When an analyzer's start key is pressed, a peg and its return spring come through an 8 mm hole in the front frame; this part seats the spring, stops the peg, which can push with 60 N, and holds the microswitch. Taking the hole's centre on the frame's rear face as datum (x right, y back, z up, mm), the frame has M3 threads at x ±11; the switch, 20 x 10 x 6.4 with two M2 holes 9.5 apart, hangs upright with its side at x 20.2, its front at y 3.2 and its holes centred on y 10.5, z −19.5, and must be adjustable to trip just before the stop. A 4 mm finger reaches the switch at x 17, z −22, and a shield slides out sideways through the space above z −4 and behind y 12.5; 2,000 are needed yearly.

Spring seat, stop and switch mount go into one piece, so stop and switch keep their places to each other. It is laser-cut from 1.5 mm galvanised steel, with a single bend.

The web lies flat behind the frame and covers the hole. Between screws 22 mm apart, 60 N gives 60 x 22 / 4 = 330 N mm; on a section 25 high and 1.5 thick that is 35 MPa, far below yield.

The leg turns back at x 20.2 to carry the switch. Its two slots are 4 mm long for M2 screws, which gives 1 mm either way from the middle. Forward, the bend sets the limit: an inside radius of 1.5 mm would end at y 3, so the case would meet it after 0.2 mm, while the trip point of such switches scatters by up to 0.5 mm either way. The inside radius is therefore 1 mm; it ends at y 2.5 and leaves 0.7 mm forward, enough to set the trip 0.3 mm before the stop. The web ends at z −17, so the finger passes beneath it. The leg stops at z −6, 2 mm under the shield's path.

CAD program (CadQuery, mm):

```python
"""Key bracket. The centre of the frame's hole, on the frame's rear face, is at (83, 3.5, 100); x right, y back, z up."""

import cadquery as cq

CLEAR = {2: 2.4, 2.5: 2.9, 3: 3.4, 4: 4.8}

T = 1.5
BEND_R = 1  # inside the bend; a larger one would stop the switch's case too soon
FRAME_Y = 2
KEY_X = 83
SPRING_Z = 100
SWITCH_X = 100
SWITCH_Z = 78
SWITCH_HOLES = 9.5
SWITCH = (SWITCH_X + 3.2, 14, SWITCH_Z + 2.5)
SHIELD = (140, 30, 125, 96, 170)
KEY_SCREWS = [(x, 0) for x in (-11, 11)]


def block(x0, x1, y0, y1, z0, z1):
    return cq.Workplane("XY", origin=(x0, y0, z0)).box(x1 - x0, y1 - y0, z1 - z0, centered=False)


y, x, low, high = FRAME_Y + T, SWITCH[0] + T, SWITCH_Z + 5, SHIELD[3] - 2  # its leg ends under the bath shield's way out

# The plate, its bend and the leg
bracket = (
    cq.Workplane("XY", origin=(0, 0, low))
    .moveTo(KEY_X - 17, y)
    .lineTo(x - T - BEND_R, y)
    .tangentArcPoint((x, y + T + BEND_R), relative=False)
    .lineTo(x, y + 16)
    .lineTo(x - T, y + 16)
    .lineTo(x - T, y + T + BEND_R)
    .tangentArcPoint((x - T - BEND_R, y + T), relative=False)
    .lineTo(KEY_X - 17, y + T)
    .close()
    .extrude(high - low)
    .union(block(KEY_X - 17, x - 2 * T, y, y + T, low, SPRING_Z + 8))
    .union(block(x - T, x, y + 2 * T, y + 16, SWITCH_Z - 8, high))
)

# Key screws
bracket = bracket.cut(
    cq.Workplane("XZ", origin=(KEY_X, y + 2 * T, SPRING_Z))
    .pushPoints(KEY_SCREWS)
    .circle(CLEAR[3] / 2)
    .extrude(4 * T)
)

# the switch is set to trip 0.3 before the key stops
bracket = bracket.cut(
    cq.Workplane("YZ", origin=SWITCH)
    .rarray(1, SWITCH_HOLES, 1, 2)
    .slot2D(CLEAR[2] + 1.6, CLEAR[2])
    .extrude(3, both=True)
)

result = bracket
```
